- Needed: 5 million a year, for a single-use 1.5 mL sample tube.
- Job: close the tube by hand in under two turns, and stay attached to it when open, under a 10 N pull.
- Datum: the tube's rim; depths run down from it.
- Neck: 10.4 across, with a single right-hand ridge 11.2 across, pitch 2, crest 0.7, 20° flanks, centred from 5.0 up to 1.0 deep. Bore 8.3, opening to 8.5 at the rim.
- Flange: 13 across, from 4.7 to 6.6 deep.
- Free seat below it: 10.1 across, down to 7.8 deep, flaring to 10.6 at the flange. A 10.9 bead follows, ramped on its foot side.
- Seal: a stock O-ring, 7.5 x 1.2, carried by the cap and squeezed to 0.96 on the rim.
- Loads: 250 N mm of torque; 95 kPa inside; 500 N from the flange onto whatever lies on the seat, when the tube hangs in an 11.0 to 11.6 hole and is spun.
- -80 °C to 121 °C, not flexed while frozen.

Closing takes 1.5 turns, so a tether fixed to the tube would wind up. Cap, strap and a ring that turns on the seat are therefore one injection moulding in medical polypropylene, which can flex in a thin strap.

The strap is 13 mm long, enough to lift the cap over the rim. At 2 x 0.4 mm in the middle it carries 10 N at 12.5 MPa.

The ring's bore is a cone that rides over the bead and ends in a 10.3 mm lip, which catches 0.3 mm a side. The flange bears on the ring at about 27 MPa when spun.

A 7.8 mm plug stretches the O-ring by 4% and holds it over the rim; an 8.1 mm barb keeps it there. The plug is hollow, so the barb can give inwards as it leaves the mould. Ten notches in the mouth hold the cap while the threaded core unscrews.

Forty-four ribs give grip. Sealed, the mouth is 0.26 mm above the flange, which stops overtightening.

The model, in build123d:

```python
"""Cap. Cap, strap and ring. The strap is moulded flat, and keeps a bend once it has been folded.

Drawn bent, with the cap's mouth on z = 0. HEIGHT (the tube's rim), THREAD_Z and SHUT_Z count up from the tube's foot.
"""

import math
from build123d import *

DRAFT, EDGE_R, PLAY, LEAD_IN = 0.5, 0.15, 0.2, 0.5
HEIGHT = 44.4
NECK_D = 10.4
SEAT_D = 10.1
RIB_R = 0.3
THREAD_D, PITCH, RIDGE_TURNS = 11.2, 2, 2
THREAD_Z, CREST_W, FLANK, RUN_OUT = 39.4, 0.7, 20, 30
TURNS, SPARE = 1.5, 60  # from the start of the thread to the seal, and the degrees of groove beyond
CAP_BORE, TRAVEL, TIGHT = NECK_D + PLAY, TURNS * PITCH, 360 * TURNS
CAP_D, CAP_H, CAP_R, LIP_H = 12.6, 6.2, 1, 0.7
GRIPS, GRIP_D = 44, 13
NOTCHES, NOTCH_D, NOTCH_W, NOTCH_H, NOTCH_DRAFT = 10, 12.3, 1.8, 0.3, 5  # the mould holds the cap by these while its core unscrews
ROOF = 0.8
PLUG_D, PLUG_TIP_D, PLUG_WALL, PLUG_H = 7.8, 7.7, 0.5, 2.2
BARB_D, BARB_RAMP = 8.1, 0.3  # keeps the O-ring on the plug
STRAP_T, ROOT_T, LEG, BEND_R, BEND = 0.4, 0.6, 3.9, 2.6, 115
STRAP_W, ROOT_LAP = 2, 0.4
RING_D, RING_H = 13, 0.9
RING_BORE, RING_LAND, RING_MOUTH = SEAT_D + PLAY, 0.2, 11.2  # the cone rides over the bead, the square lip catches behind it
CAP_DEPTH = CAP_H - ROOF
BEND_START = Pos(-GRIP_D / 2 - LEG, 0, LIP_H / 2)
CORD = 1.2
SQUEEZE = 0.2
SHUT_Z = HEIGHT + CORD * (1 - SQUEEZE) - CAP_DEPTH  # the cap's mouth when sealed


def tan(degrees):
    return math.tan(math.radians(degrees))


def corners(sketch, *points):
    return [sketch.vertices().sort_by_distance(point)[0] for point in points]


def rib(length):
    """A drafted grip rib, flat at z = 0 and round at z = length."""
    with BuildPart() as rod:
        with BuildSketch(Plane.XZ) as half:
            Polygon((0, 0), (RIB_R, 0), (RIB_R - abs(length) * tan(DRAFT), length), (0, length), align=None)
            fillet(half.vertices().sort_by(Axis.X)[-2], 0.8 * RIB_R)
        revolve(axis=Axis.Z)
    return rod.part


def thread(start, end, play=0):
    """The ridge between two angles, counted from THREAD_Z on the -x side. It runs out at both ends."""
    depth = (THREAD_D - NECK_D) / 2 + EDGE_R
    crest = (CREST_W + play) / 2
    base = crest + depth * tan(FLANK)
    with BuildPart() as ridge:
        for angle in range(int(start), int(end) + 1, RUN_OUT // 2):
            sunk = 0.8 * depth * max(0, 1 - min(angle - start, end - angle) / RUN_OUT) ** 2
            with BuildSketch(Plane.XZ.rotated((0, 0, 180 + angle))):
                with Locations(((THREAD_D + play) / 2 - sunk, THREAD_Z + PITCH * angle / 360)):
                    Polygon((0, -crest), (0, crest), (-depth, base), (-depth, -base), align=None)
        loft()
    return ridge.part


def cup(plain=False):
    """The ribbed cap with its thread and hollow plug, mouth on z = 0. Plain leaves the thread as a bore of THREAD_D."""
    bore, lip, plug_end, plug_bore = CAP_BORE / 2, GRIP_D / 2, CAP_DEPTH - PLUG_H, PLUG_TIP_D / 2 - PLUG_WALL
    crown, ridge_end = (CAP_D / 2 - CAP_H * tan(DRAFT), CAP_H), 360 * RIDGE_TURNS
    with BuildPart() as shell:
        with BuildSketch(Plane.XZ) as wall:
            Polygon((0, CAP_H), (0, CAP_DEPTH), (plug_bore - PLUG_H * tan(DRAFT), CAP_DEPTH),
                    (plug_bore, plug_end), (PLUG_TIP_D / 2, plug_end), (BARB_D / 2, CAP_DEPTH - CORD - BARB_RAMP),
                    (PLUG_D / 2, CAP_DEPTH - CORD + BARB_RAMP), (PLUG_D / 2, CAP_DEPTH),
                    (bore, CAP_DEPTH), (bore, LEAD_IN), (bore + LEAD_IN, 0),
                    (lip, 0), (lip, LIP_H), (CAP_D / 2, LIP_H), crown, align=None)
            fillet(corners(wall, crown), CAP_R)
            fillet(corners(wall, (lip, 0), (plug_bore, plug_end), (PLUG_TIP_D / 2, plug_end)), EDGE_R)
            fillet(corners(wall, (plug_bore, CAP_DEPTH), (PLUG_D / 2, CAP_DEPTH), (bore, CAP_DEPTH)), EDGE_R)
        revolve(axis=Axis.Z)
        if plain:
            with BuildSketch():
                Circle(THREAD_D / 2)
                Circle(NECK_D / 2, mode=Mode.SUBTRACT)
            extrude(amount=CAP_DEPTH - CORD, mode=Mode.SUBTRACT)
        else:
            # The groove runs out through the mouth, and its lower flank bears under the neck's ridge
            with Locations((0, 0, PLAY / 2 - SHUT_Z - TRAVEL)):
                add(thread(ridge_end - 360, ridge_end + TIGHT + SPARE, PLAY), mode=Mode.SUBTRACT)
        with BuildSketch():
            with PolarLocations((NOTCH_D + CAP_BORE) / 4, NOTCHES, 180 / NOTCHES):
                Rectangle((NOTCH_D - CAP_BORE) / 2, NOTCH_W)
        extrude(amount=NOTCH_H, taper=NOTCH_DRAFT, mode=Mode.SUBTRACT)
        with Locations((0, 0, LIP_H)), PolarLocations(lip - RIB_R, GRIPS):
            add(rib(CAP_H - CAP_R - LIP_H))
    return shell.part


def bend_end(flat):
    """Where the thin middle of the strap ends."""
    if flat:
        return BEND_START * Pos(-BEND_R * math.radians(BEND), 0, 0)
    return BEND_START * Pos(0, 0, -BEND_R) * Rot(0, -BEND, 0) * Pos(0, 0, BEND_R)


def ring_place(flat=False):
    return bend_end(flat) * Pos(-LEG - RING_D / 2, 0, 0) * Rot(0, 180, 0)


flat = False
plain = False

with BuildPart() as leg:
    with BuildSketch(Plane.YZ):
        Rectangle(STRAP_W, STRAP_T)
    with BuildSketch(Plane.YZ.offset(LEG + ROOT_LAP)):
        Rectangle(STRAP_W, ROOT_T)
    loft()
with BuildPart() as ring:
    with BuildSketch(Plane.XZ) as section:
        Polygon((RING_BORE / 2, -RING_H / 2), (RING_D / 2, -RING_H / 2), (RING_D / 2, RING_H / 2),
                (RING_MOUTH / 2, RING_H / 2), (RING_BORE / 2, RING_LAND - RING_H / 2), align=None)
        fillet(section.vertices().group_by(Axis.X)[-1], EDGE_R)
    revolve(axis=Axis.Z)
with BuildPart() as cap:
    with BuildSketch(Plane(BEND_START.position, x_dir=(0, 1, 0), z_dir=(-1, 0, 0))):
        Rectangle(STRAP_W, STRAP_T)
    if flat:
        extrude(amount=BEND_R * math.radians(BEND))
    else:
        revolve(axis=Axis(BEND_START.position - (0, 0, BEND_R), (0, -1, 0)), revolution_arc=BEND)
    with Locations(BEND_START, bend_end(flat) * Rot(0, 0, 180)):
        add(leg.part)
    add([cup(plain), ring_place(flat) * ring.part])

result = cap.part
```
